At the middle of a layered wooden fingertip, this layer keeps two moving bars apart and ties the fingertip's keys together. Measured from the heel key toward the tip, four flat keys pass through at x = 0, 10, 34 and 42 mm, each 4.2 mm along x and 3 mm thick; one bar turns on the first key against one face of this layer, the other on the second key against the opposite face, and the layer stops against a shoulder on the keys, with 3 mm from there to the second bar's lane. The finished tip reaches x = 50 mm and touches objects and people with up to 3 N at its end, which puts about 15 N on the two rear keys; 6,000 are needed a year.

The room between shoulder and lane asks for a 3 mm ply, and it has to run the full length because all four keys pass through it. I cut it by laser from birch plywood, with a round heel of 4.6 mm radius and a body about 10 mm deep.

The four slots are 4.1 mm long, so each grips its key by 0.1 mm on the cut edges. They are 3.2 mm across, which clears the key's thickness if the sheet runs thick. The two front slots have a 3.9 mm web between them.

Even if this ply took the whole 3 N alone, the section at the second key would see 3 × 40 = 120 N·mm. With 9.5 mm of depth less the slot, that is about 3 MPa. The outline is therefore set by the keys and by touch, and the two front corners have a 2.5 mm radius.

The model, in build123d:

```python
"""Long fingertip core."""

from functools import cache
from math import acos, atan2, cos, degrees, hypot, radians, sin, tan
from build123d import *

T = 3
PRESS = 0.1  # a joint grips on two cut edges, by this much; the kerf is set on a test strip of each batch of sheet
SLACK = 0.2  # room across the sheet's thickness in every mortise and slot: sheet 0.3 under to 0.2 over size fits
RELIEF, TONGUE, OVERHANG = 0.2, 0.7, 0.6  # a hairline cut, the spring tongue that it frees, and how far both run past the joint
SLIT = 2.2
TAB = 3.2
KEY = 4.2
STEP = 5
EYE = 4.6
STEP_EYE = 5
TIP_ARM = 10
LONG_TIP = (50, 34, 42)


def polar(r, angle, centre=(0, 0)):
    return centre[0] + r * cos(radians(angle)), centre[1] + r * sin(radians(angle))


def heading(a, b):
    return degrees(atan2(b[1] - a[1], b[0] - a[0]))


def apart(a, b):
    return hypot(b[0] - a[0], b[1] - a[1])


def both_sides(points, axis):
    """Half an outline and its mirror image, with coordinate 0 or 1 negated."""
    return [*points, *[tuple(-v if k == axis else v for k, v in enumerate(p)) for p in reversed(points) if p[axis]]]


def polygon(corners):
    """A face through corners (x, y) or (x, y, radius)."""
    path = []
    for k, corner in enumerate(corners):
        p = Vector(*corner[:2])
        a, b = ((Vector(*corners[j % len(corners)][:2]) - p).normalized() for j in (k - 1, k + 1))
        if len(corner) == 2:
            path.append([p])
        else:
            r, half = corner[2], acos(a.dot(b)) / 2
            path.append([p + a * (r / tan(half)), p + (a + b).normalized() * (r / sin(half) - r), p + b * (r / tan(half))])
    edges = []
    for here, there in zip(path, path[1:] + path[:1]):
        edges += [Edge.make_three_point_arc(*here)] if len(here) == 3 else []
        edges += [Edge.make_line(here[-1], there[0])]
    face = Face(Wire(edges))
    return face if face.normal_at().Z > 0 else -face


def hull(a, ra, b, rb):
    """Two circles and the tangents between them."""
    way, flank = heading(a, b), degrees(acos((ra - rb) / apart(a, b)))
    back = Edge.make_three_point_arc(*(polar(ra, way + turn, a) for turn in (flank, 180, -flank)))
    front = Edge.make_three_point_arc(*(polar(rb, way + turn, b) for turn in (-flank, 0, flank)))
    return Face(Wire([back, Edge.make_line(back @ 1, front @ 0), front, Edge.make_line(front @ 1, back @ 0)]))


class Outline(BaseSketchObject):
    def __init__(self, *corners, rotation=0, mode=Mode.ADD):
        super().__init__(polygon(corners), rotation, mode=mode)


class Window(BaseSketchObject):
    def __init__(self, *corners, radius=0.5):
        super().__init__(polygon([(*c, radius) for c in corners]), mode=Mode.SUBTRACT)


class Slit(BaseSketchObject):
    """A round-ended cut along a line of points."""

    def __init__(self, *points, width=SLIT):
        runs = [hull(a, width / 2, b, width / 2) for a, b in zip(points, points[1:])]
        super().__init__(runs[0].fuse(*runs[1:]) if runs[1:] else runs[0], mode=Mode.SUBTRACT)


def tongue(wall, end):
    """Corners from a gripping edge at x = wall round the far side of its tongue, whose root lies at y = end."""
    return [(wall, RELIEF / 2), (wall + TONGUE, RELIEF / 2), (wall + TONGUE, end), (wall + TONGUE + RELIEF, end)]


class Mortise(BaseSketchObject):
    """Grips a tab or key of that width by its two cut edges, and clears its thickness."""

    def __init__(self, width=TAB, rotation=0, sheet=T):
        super().__init__(Face.make_rect(width - PRESS, sheet + SLACK), rotation, mode=Mode.SUBTRACT)


class SprungMortise(BaseSketchObject):
    """A mortise whose two gripping edges are spring tongues."""

    def __init__(self, width=TAB, rotation=0, sheet=T):
        wall, half = (width - PRESS) / 2, (sheet + SLACK) / 2
        end = both_sides([(wall, half), *tongue(wall, half + OVERHANG)], 1)
        super().__init__(polygon([*end, *((-x, -y) for x, y in end)]), rotation, mode=Mode.SUBTRACT)


def tip_ply(tip, arm, part, thickness=T):
    """One of the five plies of a tip. Its heel key is at the origin; the pad faces +y.
    part: the outer "cheek", the "core", or the filler that leaves room for the "crank" or "guide" bar."""
    length, *outer_keys = tip
    finger = arm == TIP_ARM
    room = {"crank": (arm + 3, arm + 4) if finger else (STEP_EYE + 0.4, 10), "guide": (arm + 5, arm + 7)}.get(part)
    keys = [x for x in (0, arm, *outer_keys) if not room or x > room[0]]
    with BuildPart() as piece:
        with BuildSketch():
            Outline((0, -EYE), (0.55 * length, -5.6, 60), (length, -3.3, 2.5), (length, EYE + 0.4, 2.5), (0.45 * length, EYE - 0.2, 60), (0, EYE))
            Circle(EYE)
            if room:
                Outline((-6, -8), (room[0], -8), (room[0], -1), (room[1], 8), (-6, 8), mode=Mode.SUBTRACT)
            with Locations(*((x, 0) for x in keys)):
                if part == "cheek":
                    SprungMortise()
                else:
                    Mortise(STEP if part == "crank" else KEY)
            if part == "cheek" and finger:
                Window((arm + 4.5, -2.6), (outer_keys[0] - 4.5, -2.8), (outer_keys[0] - 4.5, 2), (arm + 4.5, 2))
                Slit((arm / 2, -1.5), (arm / 2, 1.2))
            elif part == "cheek":
                Window((4.3, -2.4), (arm - 4.3, -2.6), (arm - 4.3, 2), (4.3, 2))
        extrude(amount=thickness)
    return piece.part


@cache
def make_long_fingertip_core():
    return tip_ply(LONG_TIP, TIP_ARM, "core")


result = make_long_fingertip_core()
```
